In a hollow robot joint, this part carries the gear's torque to the next link.

- Datum: the seat in the next link's port, z = 0, with z toward the gear. Behind the seat the port is open, 101 mm across.
- Port: bore 106 H7 up to z = 8; sixteen radial M3 screws at z = 3.5, at 11.25° and every 22.5°; a slot for a 3 mm dowel at 0°, z = 5.
- Gear: its output ring, 85 mm across, lands at z = 6, with sixteen M4 threads on a 77 mm circle.
- The input shaft's bearing, sealed on both sides and 47 mm outside, lies from z = −1 to 6. Its outer ring must slide, and is pushed toward −z with about 200 N.
- A cable tube with a 22.56 mm press seat passes through; its collar lies at z = −4.5.
- A rubber seal stretches over a 102 mm seat and rests on a face at z = 8.
- The gear's grease must stay in.
- Torque: 157 N m, 250 when the brake slips.
- 3,000 a year.

Nearly every interface is round and shares one axis, so the part is turned from bar, then drilled and tapped. I choose 7075-T6 because the screws' threads and heads bear on thin sections.

A web 6 mm thick joins port and gear. At 250 N m each M4 screw has to pass 250 / 0.0385 / 16 = 406 N by friction, and each M3 screw at the rim 250 / 0.053 / 16 = 295 N. The rim is 8 mm deep, fits the port with 0.04 mm of play, and has a dowel hole at 0°. Above it a 1.2 mm step carries the rubber seal.

The bearing's seat is sunk into the web, which keeps the joint short. A hub behind it, 52 mm across, closes the pocket and grips the cable tube. The floor touches only the outer ring.

Two grooves for 1 mm O-rings keep the grease in: one in the face under the gear, one in the bearing's seat, where the ring slides.

The model, in build123d:

```python
"""Large output plate."""

from math import cos, radians, sin
from types import SimpleNamespace
from build123d import *

LARGE = SimpleNamespace(
    name="Large", r=57.5, belly=60, crown=57, top=154, edge=9, axis=78, port=68, blend=10,
    rim=(3, 37.5, 62), skirt=(21.5, 48.5, 66),  # edges of the light band behind the port's axis: far side, middle, port side
    squeeze=(2.1, 1.7, 1.5), rib=2.2,  # how far the cap presses the band's rib down there, and the rib's width
    panel=42, post_r=50, post_angles=(45, 135, 225, 315), m=3, notch=9,
    wall=3.5, arm_wall=5, cap_wall=2.5, port_screws=16, clock=180, cap_post=25,
    gear_size=25, gear_r=55, gear_bolt_r=51, gear_m=4, gear_screw=35, spline_r=42.5, cup_r=31.5,
    out_bolt_r=38.5, out_screw=22, spline_z=15, brim_z=37, gear_end=40, seat=44,
    bearing="6807", journal=35, bore=19, shaft=30, circlip=(28.6, 1.5), rings=(67, 91),
    bearing_spring=(46.6, 39.2, 0.8, 2.2, 200), clutch_spring=(67.6, 57, 0.7, 2.4, 130),  # outside, bore, sheet, working height, N
    stator=86, stator_length=34, stack=23, air_gap=54, rotor_bore=40, ledge=85, slot_r=52, slot_width=10,
    disc_r=34, eye_r=27.2, guide_r=22, stop_r=24, lug_r=41, lug_width=10, board_r=53.5, board_flat=41, teeth=56, grommet=(8, 5),
    guide_d=6, guide_hole=6.3, guide_m=5, guide_thread=5, guide_head=(9, 1.5), guide_nut=("ISO4035", 8, 2.5),
    spring_d=3.2, spring_wire=0.25, spring_coils=9.5, spring_pocket=3.5,
    solenoid=(16, 14, 30), solenoid_axis=7.9, plunger_d=5.5, coil_watts=5,  # width, depth and length of the frame
    stop_d=5, stop_collar=6, stop_shank=4.5, stop_head=(5.8, 0.7),
    sink_at=(-1, -45), sink=(12, 15), sink_screw=(0, 4), bridge_at=(0, -38.5), pad=(16, 24),  # the boss, and the pad under all six transistors
    rated=87, peak=157, speed=180)  # the driver's current sets the peak
SMALL = SimpleNamespace(
    name="Small", r=43, belly=44.7, crown=42, top=114.5, edge=6, axis=54.5, port=51.5, blend=6,
    rim=(3, 31, 50), skirt=(17, 37, 53),
    squeeze=(1.6, 1.3, 1.3), rib=1,
    panel=30, post_r=35.5, post_angles=(60, 180, 300), m=2.5, notch=8,
    wall=3, arm_wall=4, cap_wall=2, port_screws=8, clock=90, cap_post=10,
    gear_size=17, gear_r=40, gear_bolt_r=37, gear_m=3, gear_screw=30, spline_r=30, cup_r=21.7,
    out_bolt_r=27, out_screw=18, spline_z=12.5, brim_z=29.5, gear_end=32, seat=35,
    bearing="6805", journal=25, bore=14, shaft=25, circlip=(23.9, 1.2), rings=(46, 65),
    bearing_spring=(36.6, 30.6, 0.6, 1.8, 110), clutch_spring=(51.6, 43.5, 0.5, 2.4, 50),
    stator=65, stator_length=21, stack=12, air_gap=39.5, rotor_bore=28, ledge=63, slot_r=38, slot_width=8,
    disc_r=27, eye_r=21.5, guide_r=18, stop_r=19, lug_r=31, lug_width=6, board_r=38.5, board_flat=29, teeth=46, grommet=(7, 4),
    guide_d=4, guide_hole=4.2, guide_m=3, guide_thread=4, guide_head=(6, 1.3), guide_nut=("ISO4032", 5.5, 2.4),
    spring_d=2.6, spring_wire=0.2, spring_coils=12.5, spring_pocket=3,
    solenoid=(12, 11, 20), solenoid_axis=6.3, plunger_d=4, coil_watts=3,
    stop_d=4, stop_collar=5.2, stop_shank=3.5, stop_head=(4.6, 0.5),
    sink_at=(-5.5, -33), sink=(13, 9), sink_screw=(3.5, 0), bridge_at=(0.5, -22.5), pad=(16, 21),
    rated=24, peak=54, speed=225)
BAND_WALL = 1.5
NECK, NECK_WALL, SHOULDER, SPIGOT_WALL = 8, 3, 2.5, 5.5
SLIP = 0.04
LEAD_IN = 0.4
PORT_M = 3
PORT_THREAD = 6
PORT_SCREW_Z = 3.5
DOWEL = (3, 8)
DOWEL_Z = 5
SEAL_SEAT = 2
SEAL_STEP = 1.2
PITCH = {2: 0.4, 2.5: 0.45, 3: 0.5, 4: 0.7, 5: 0.8, 6: 1}
CLEAR = {2: 2.4, 2.5: 2.9, 3: 3.4, 4: 4.5}
GEAR_SCREWS, OUT_SCREWS = 12, 16
WEB, HUB, BEARING_WIDTH, BEARING_SECTION, TUBE_BEAD = 6, 4.5, 7, 6, 1
CORD, GROOVE, GROOVE_DEPTH = 1, 1.5, 0.8
SEAT_RING = 2  # from each input bearing's outer face to the O-ring that keeps the gear's grease from passing its sliding seat
BULKHEAD_GAP = 0.5
RECESS = 4.4
DISC = 1.5
FRICTION = 0.5
THIN = 1
THICK = 1.5
GUIDE_LENGTH, STROKE = 6, 2
DISC_TOP = -FRICTION
ENGAGING_Z = DISC_TOP + GUIDE_LENGTH - STROKE - THICK
SPRING_ANGLE = 22.5
POCKET_DEPTH = 0.7
SPRING_Z = DISC_TOP - POCKET_DEPTH
RATCHET_Z = 7.8
PIVOT_Z = 7.3
LEVER_Z = 10.3
LUG_ANGLE = 20
GUIDE_ANGLE = 45
TAB_TIP = 2.5
PIN_PRESS = 0.02
CODE_Z = 12.3
BOARD = 1.6
CODE_HUB = 3
HUB_SCREW_Z = 15.2
HUB_SCREW_ANGLES = (150, 210)
SINK_GAP = 3.6
SPREADER = 2.5
SPREADER_HEAD = (4.7, 0.4)
ENCODER_Z = 15.5
BOARD_POST = 7
DRIVER_Z = ENCODER_Z + BOARD + BOARD_POST
SINK_Z = DRIVER_Z - SINK_GAP - SPREADER
TOP_Z = DRIVER_Z + BOARD + BOARD_POST
MODULE = 0.5
PINION_TEETH = 28
GEAR_Z = 26.5
GEAR_FACE = 3.5
SOLENOID_Z = 14
SOLENOID_GAP = 2.7
SOLENOID_HOLES = (17.5, 27.5)
PLUNGER_TAIL, PUSH_ROD = (3.4, 3), (2, 10)
ROD_TIP = LEVER_Z + THIN - SOLENOID_Z
LARGE.sockets = {"tube": (-38, -6), "port": (32, 12.5), "motor": (19, -38), "brake": (-16, 40), "counter": (-35, 16), "tube video": (22.5, -12), "port video": (28.5, -12)}
SMALL.sockets = {"tube": (-18, 20.5), "port": (23, 12), "motor": (23, -14.2), "brake": (-13, 29.5), "counter": (-26, -14), "tube video": (19.5, 21.5), "port video": (25, 21.5)}
LARGE.leads, LARGE.loop = {"tube": 58, "port": 46, "motor": 112, "brake": 32, "counter": 21, "tube video": 55, "port video": 55}, 52
SMALL.leads, SMALL.loop = {"tube": 42, "port": 34, "motor": 75, "brake": 22, "counter": 16, "tube video": 45, "port video": 40}, 44
LARGE.phase_wire, SMALL.phase_wire = ("AWG16 PTFE flex", 10.5), ("AWG22 PTFE flex", 4)  # the most that stays in one lead while a joint holds at rest; 13 and 5.5 A r.m.s. at peak torque
LARGE.shunt, SMALL.shunt = 3, 5  # milliohms; at a gain of 20 the drives read up to 27 and 16 A either way
LARGE.coil_amps, SMALL.coil_amps = 0.13, 0.08  # the solenoids are pulled in at 48 V for 0.1 s, then held at 30% duty
LARGE.coil_fuse, SMALL.coil_fuse = 0.16, 0.1
LARGE.contact_amps, SMALL.contact_amps = 13, 10  # the large motor's plug has high-current contacts
LARGE.bus, LARGE.port_bus, SMALL.bus, SMALL.port_bus = "trunk", "trunk", "wrist", "wrist feed"
for s in (LARGE, SMALL):
    s.neck_r = s.r - BAND_WALL
    s.spigot_r = s.neck_r - NECK_WALL
    s.way_r = s.spigot_r - SHOULDER
    s.race_r = s.journal / 2 + BEARING_SECTION
    s.lip = s.gear_end + 1.5
    s.rear_bearing = s.lip - s.bearing_spring[3] - BEARING_WIDTH
    s.front_ring_z, s.rear_ring_z = WEB - BEARING_WIDTH + SEAT_RING, s.rear_bearing + BEARING_WIDTH - SEAT_RING
    s.stator_z = s.seat + BULKHEAD_GAP
    s.stack_z = s.stator_z + (s.stator_length - s.stack) / 2
    s.bulkhead = s.stator_z + s.stator_length + BULKHEAD_GAP
    s.lead_z = (s.stack_z + s.stack + s.stator_z + s.stator_length) / 2
    s.gear_thread = s.spline_z + 1 + s.gear_screw - s.seat + 1
    s.lug_thread = s.ledge - s.bulkhead + 1.2
    s.tube_r = s.bore / 2 + 1.5
    s.gear_seat_r = s.tube_r - 0.3
    s.tube_end = s.ledge + GEAR_Z + GEAR_FACE + TUBE_BEAD
    s.code_seat_r = s.shaft / 2 - 1.5
    s.clutch_r = s.clutch_spring[0] / 2 + 0.4
    s.tip_r = s.stop_r + s.stop_d / 2 - 0.5
    s.code_r = s.tip_r + 0.5
    s.arm_y = s.tip_r + 1.5
    s.pivot_x = -s.tip_r - 3
    s.pivot_length = 2 * round(s.arm_y + 2.8)
    s.solenoid_y = s.arm_y + SOLENOID_GAP
    s.rod_y = s.solenoid_y + s.solenoid_axis
    s.tab = s.rod_y + TAB_TIP - s.arm_y - 2 * THIN
    s.tail_end = s.solenoid[2] + PLUNGER_TAIL[1]
    s.rod_length = s.solenoid[2] + PUSH_ROD[1]
    s.sensor_x = -MODULE * (s.teeth + PINION_TEETH) / 2
    s.free_skirt = [edge + more for edge, more in zip(s.skirt, s.squeeze)]  # the light band before the cap squeezes it
    s.header_at = (6 - s.post_r, 12)
    s.cap_seat = s.ledge + TOP_Z + THICK + s.cap_post


def broken(points):
    """A closed outline; a third number at a corner is its chamfer."""
    out = []
    for before, corner, after in zip([points[-1], *points], points, [*points[1:], points[0]]):
        here = Vector(*corner[:2])
        steps = [(Vector(*p[:2]) - here).normalized() * corner[2] for p in (before, after)] if len(corner) > 2 else [Vector()]
        out += [(round((here + step).X, 4), round((here + step).Y, 4)) for step in steps]
    return out


def section(*points):
    """The half section (r, z) of a round piece."""
    with BuildSketch(Plane.XZ) as sketch:
        with BuildLine():
            Polyline(*broken(points), close=True)
        make_face()
    return sketch.sketch


def ring(inner, outer, z0, z1):
    return section((inner, z0), (outer, z0), (outer, z1), (inner, z1))


def polar(r, angle):
    return r * cos(radians(angle)), r * sin(radians(angle))


def circle_of(r, count, start=0):
    return [polar(r, start + k * 360 / count) for k in range(count)]


def radial(r, angle, z):
    """A place on a cylinder, with z pointing outward."""
    return Rot(Z=angle) * Pos(r, 0, z) * Rot(Y=90)


def port_angles(s):
    return [(k + 0.5) * 360 / s.port_screws for k in range(s.port_screws)]


def spigot_threads(s):
    return [radial(s.spigot_r, angle, PORT_SCREW_Z) for angle in port_angles(s)]


def spigot_dowel(s):
    return radial(s.spigot_r, 0, DOWEL_Z)


def gear_bolts(s):
    return circle_of(s.gear_bolt_r, GEAR_SCREWS, 180 / GEAR_SCREWS)


def out_bolts(s):
    return circle_of(s.out_bolt_r, OUT_SCREWS)


def lugs(s):
    return circle_of(s.lug_r, 4, LUG_ANGLE)


def guides(s):
    return circle_of(s.guide_r, 4, GUIDE_ANGLE)


def springs(s):
    return circle_of(s.guide_r, 4, SPRING_ANGLE)


def stop_pins(s):
    return circle_of(s.stop_r, 2, 90)


def sink_screws(s):
    return [tuple(Vector(s.sink_at) + Vector(s.sink_screw) * side)[:2] for side in (1, -1)]


def at(points, z):
    return [Pos(x, y, z) for x, y in points]


def tapped(d, depth):
    """A blind tapped hole down from z = 0: the thread, the deeper core hole and the drill's point."""
    core, floor = (d - PITCH[d]) / 2, -depth - 3 * PITCH[d]
    with BuildPart() as hole:
        revolve(section((0, 0.5), (d / 2, 0.5), (d / 2, -depth), (core, -depth), (core, floor), (0, floor - 0.6 * core)))
    return hole.part


def seat_groove(s, z):
    return ring(s.race_r, s.race_r + GROOVE_DEPTH, z - GROOVE / 2, z + GROOVE / 2)


def output_plate_section(s):
    spigot, seat, floor = s.spigot_r - SLIP / 2, s.race_r, WEB - BEARING_WIDTH
    step = s.spigot_r - SEAL_SEAT  # carries the gap seal
    return ((s.tube_r + 0.25, -HUB, LEAD_IN), (s.race_r + 2.5, -HUB, 1), (s.race_r + 2.5, 0), (spigot, 0, LEAD_IN), (spigot, NECK, LEAD_IN),
            (step, NECK), (step, NECK + SEAL_STEP, 0.2), (s.spline_r + SLIP / 2, NECK + SEAL_STEP, LEAD_IN), (s.spline_r + SLIP / 2, WEB), (seat, WEB, LEAD_IN), (seat, floor),
            (s.race_r - 1.5, floor), (s.race_r - 1.5, floor - 0.5), (s.tube_r + 0.25, floor - 0.5))


def hub_screws(s):
    return [radial(s.code_seat_r + CODE_HUB, angle, HUB_SCREW_Z - CODE_Z) for angle in HUB_SCREW_ANGLES]


def layout(s):
    """Every piece of one joint: what carries it, and its places in the joint's frame. Names in lower case take the size's name before them."""
    h, here, under = s.ledge, [Location()], Rot(X=180)
    plate = h + TOP_Z + THICK

    def on_posts(z):
        return [Rot(Z=angle) * Pos(s.post_r, 0, z) for angle in s.post_angles]

    return {
        "housing": ("case", here), "cap": ("case", here), "light band": ("case", here), "stator": ("case", here),
        "flexspline": ("case", here), "output bearing outer ring": ("case", here), "bearing plate": ("case", here),
        "circular spline": ("output", here), "output bearing inner ring": ("output", here), "cable tube": ("output", here),
        "output plate": ("output", [Rot(Z=s.clock)]), "Output dowel": ("output", [Rot(Z=s.clock) * spigot_dowel(s) * Pos(Z=-SPIGOT_WALL)]),
        "wave generator": ("rotor", here), "motor shaft": ("rotor", here), "rotor": ("rotor", here),
        "front bearing inner ring": ("rotor", [Pos(Z=WEB - BEARING_WIDTH)]), "front bearing outer ring": ("output", [Pos(Z=WEB - BEARING_WIDTH)]),
        "rear bearing inner ring": ("rotor", [Pos(Z=s.rear_bearing)]), "rear bearing outer ring": ("case", [Pos(Z=s.rear_bearing)]),
        "wave washer": ("case", [Pos(Z=s.rear_bearing + BEARING_WIDTH)]),
        "front O-ring": ("output", [Pos(Z=WEB - GROOVE_DEPTH / 2)]), "rear O-ring": ("case", [Pos(Z=s.gear_end + GROOVE_DEPTH / 2)]),
        "front seat O-ring": ("output", [Pos(Z=s.front_ring_z)]), "rear seat O-ring": ("case", [Pos(Z=s.rear_ring_z)]),
        "gear screw": ("case", [place * under for place in at(gear_bolts(s), s.spline_z + 1)]),
        "output screw": ("output", [place * under for place in at(out_bolts(s), 0)]),
        "gap seal": ("output", [Pos(Z=NECK)]),
        "clutch spring": ("case", [Pos(Z=h - RECESS)]),
        "brake disc": ("case", [Pos(Z=h + DISC_TOP - DISC)]), "friction ring": ("case", [Pos(Z=h + DISC_TOP)]), "preload plate": ("case", [Pos(Z=h)]),
        "brake screw": ("case", at(lugs(s), h + THIN)),
        "guide screw": ("case", at(guides(s), h + DISC_TOP)), "brake spring": ("case", at(springs(s), h + SPRING_Z)),
        "guide nut": ("case", [place * under for place in at(guides(s), h + DISC_TOP - DISC)]),
        "engaging plate": ("brake", [Pos(Z=h + ENGAGING_Z)]), "stop pin": ("brake", at(stop_pins(s), h + ENGAGING_Z)),
        "brake lever": ("lever", [Pos(Z=h)]), "pivot pin": ("case", [Pos(s.pivot_x, s.pivot_length / 2, h + PIVOT_Z) * Rot(X=90)]),
        "ratchet": ("rotor", [Pos(Z=h + RATCHET_Z)]), "circlip": ("rotor", [Pos(Z=h + RATCHET_Z + THICK + 0.05)]), "encoder disc": ("rotor", [Pos(Z=h + CODE_Z)]),
        "Hub screw": ("rotor", [Pos(Z=h + CODE_Z) * place for place in hub_screws(s)]),
        "heat spreader": ("case", [Pos(Z=h + SINK_Z)]), "Spreader screw": ("case", at(sink_screws(s), h + SINK_Z + SPREADER - SPREADER_HEAD[1])),
        "thermal pad": ("case", at([s.bridge_at], h + SINK_Z + SPREADER)),
        "encoder board": ("case", [Pos(Z=h + ENCODER_Z)]), "board standoff": ("case", on_posts(h + ENCODER_Z + BOARD) + on_posts(h + DRIVER_Z + BOARD)),
        "Stacking socket": ("case", at([s.header_at], h + ENCODER_Z + BOARD)),
        "driver board": ("case", [Pos(Z=h + DRIVER_Z)]), "Stacking header": ("case", at([s.header_at], h + DRIVER_Z)),
        "tube gear": ("output", [Pos(Z=h + GEAR_Z)]), "Pinion": ("pinion", [Pos(s.sensor_x, 0, h + GEAR_Z) * Rot(Z=180 / PINION_TEETH)]),
        "Turn encoder": ("case", [Pos(s.sensor_x, 0, plate)]), "Turn encoder shaft": ("pinion", [Pos(s.sensor_x, 0, plate) * Rot(Z=180 / PINION_TEETH)]),
        "Encoder nut": ("case", [Pos(s.sensor_x, 0, h + TOP_Z)]),
        "top plate": ("case", [Pos(Z=h + TOP_Z)]), "grommet": ("case", [Pos(Z=h + TOP_Z)]),
        "solenoid": ("case", [Pos(0, s.rod_y, h + SOLENOID_Z)]), "plunger": ("plunger", [Pos(0, s.rod_y, h + SOLENOID_Z)]),
        "push rod": ("plunger", [Pos(0, s.rod_y, h + SOLENOID_Z + ROD_TIP)]), "Rod nut": ("plunger", [Pos(0, s.rod_y, h + SOLENOID_Z + s.tail_end)]),
        "Solenoid screw": ("case", [Pos(0, s.solenoid_y - THICK, h + z) * Rot(X=90) for z in SOLENOID_HOLES]),
        "cap standoff": ("case", on_posts(plate)), "cap screw": ("case", on_posts(s.cap_seat + s.cap_wall))}


LARGE.layout, SMALL.layout = layout(LARGE), layout(SMALL)
s = LARGE

groove = (s.rings[0] + CORD) / 2
with BuildPart() as part:
    revolve(section(*output_plate_section(s)))
    revolve(ring(groove - GROOVE / 2, groove + GROOVE / 2, WEB - GROOVE_DEPTH, WEB), mode=Mode.SUBTRACT)
    revolve(seat_groove(s, s.front_ring_z), mode=Mode.SUBTRACT)
    with Locations(*at(out_bolts(s), WEB)):
        Hole(CLEAR[s.gear_m] / 2)
    with Locations(*spigot_threads(s)):
        add(tapped(PORT_M, PORT_THREAD), mode=Mode.SUBTRACT)
    with Locations(spigot_dowel(s)):
        CounterBoreHole(DOWEL[0] / 2 - 0.1, (DOWEL[0] - PIN_PRESS) / 2, SPIGOT_WALL, SPIGOT_WALL + 0.6)

result = part.part
```
